A motor's holding brake grips a friction disc, which must turn with the shaft yet slide freely along it. This part joins the two.

- Shaft: 25 mm seat, 22 mm long between a shoulder in front and a circlip behind. A key 8 mm wide and 18 long stands 3 mm above the seat.
- Disc: moulded phenolic, with a sleeve 49 mm across. The sleeve's bore will be shaped to suit this part, and about 14 mm of its length engages. Keep the pressure on the phenolic below 5 MPa, and leave the sleeve at least 2 mm of wall.
- Torque: up to 32.1 N m, either way. The brake grips with 21.4 N m at the lining's least friction, 0.3, and with 32.1 at its greatest, 0.45.
- Assembly: the shaft, with this part on it, is pushed rearward into a disc that nobody can see or turn by hand. The brake is held released meanwhile, so the disc is free to turn.
- Volume: 30,000 a year.

Splines let the disc slide while it turns with the shaft. Sintering forms them, the keyway and the lead-in in one pressing; only the bore is then ground, to 25 mm.

There are twenty teeth, from 37.5 to 42 mm across. Over 14 mm of length, at a mean radius of 20, the phenolic sees 32,100 / (20 × 20 × 2.25 × 14) = 2.5 MPa on average. A tip of 42 leaves the 49 mm sleeve 3.5 mm of wall, less the play and draft of its bore. The root leaves about 2.6 mm of steel over the keyway, which is 3.3 deep to clear the key.

Because the teeth must find their gaps blind, they end in points over the last 1.5 mm at the rear, and turn the disc into mesh. Each point starts from a land 0.2 mm wide, which gives the press punch a sound edge. The length of 22 mm fills the seat between shoulder and circlip.

The part in CadQuery (millimetres):

```python
"""Brake hub."""

import math

import cadquery as cq

SPLINES = 20
SPLINE_TIP = 42
SPLINE_ROOT = 37.5
SPLINE_LAND = 2
SPLINE_FOOT = 3.8
HUB_POINT = 1.5
POINT_W = 0.5
HUB_L = 22
HUB_BORE = 25
HUB_LAND = 0.2
KEYWAY_DEPTH = 3.3
KEYWAY_W = 8.06


def splines(root, tip, foot, land):
    """Teeth on a core; root and tip are diameters, foot and land a tooth's widths there."""
    points = []
    for k in range(SPLINES):
        a = math.radians(k * 360 / SPLINES)
        for r, width, side in ((root, foot, -1), (tip, land, -1), (tip, land, 1), (root, foot, 1)):
            x, y = r / 2, side * width / 2
            points.append((x * math.cos(a) - y * math.sin(a), x * math.sin(a) + y * math.cos(a)))
    return points


def hub_bore():
    bore = cq.Workplane("XY").circle(HUB_BORE / 2).extrude(HUB_L)
    keyway = cq.Workplane("XY").box(KEYWAY_W, HUB_BORE / 2 + KEYWAY_DEPTH, HUB_L, centered=(True, False, False))
    return bore.union(keyway)


hub = (
    cq.Workplane("XY")
    .polyline(splines(SPLINE_ROOT, SPLINE_TIP, SPLINE_FOOT, SPLINE_LAND))
    .close()
    .extrude(HUB_L - HUB_POINT)
)

point = (
    cq.Workplane("XY")
    .workplane(offset=HUB_L - HUB_POINT)
    .polyline(splines(SPLINE_ROOT - 2 * HUB_LAND, SPLINE_TIP - 2 * HUB_LAND, SPLINE_FOOT - 2 * HUB_LAND, SPLINE_LAND - 2 * HUB_LAND))
    .close()
    .workplane(offset=HUB_POINT)
    .polyline(splines(SPLINE_ROOT - HUB_POINT, SPLINE_TIP - 2.5 * HUB_POINT, 2 * POINT_W, POINT_W))
    .close()
    .loft(ruled=True)
)

result = hub.union(point).cut(hub_bore())
```
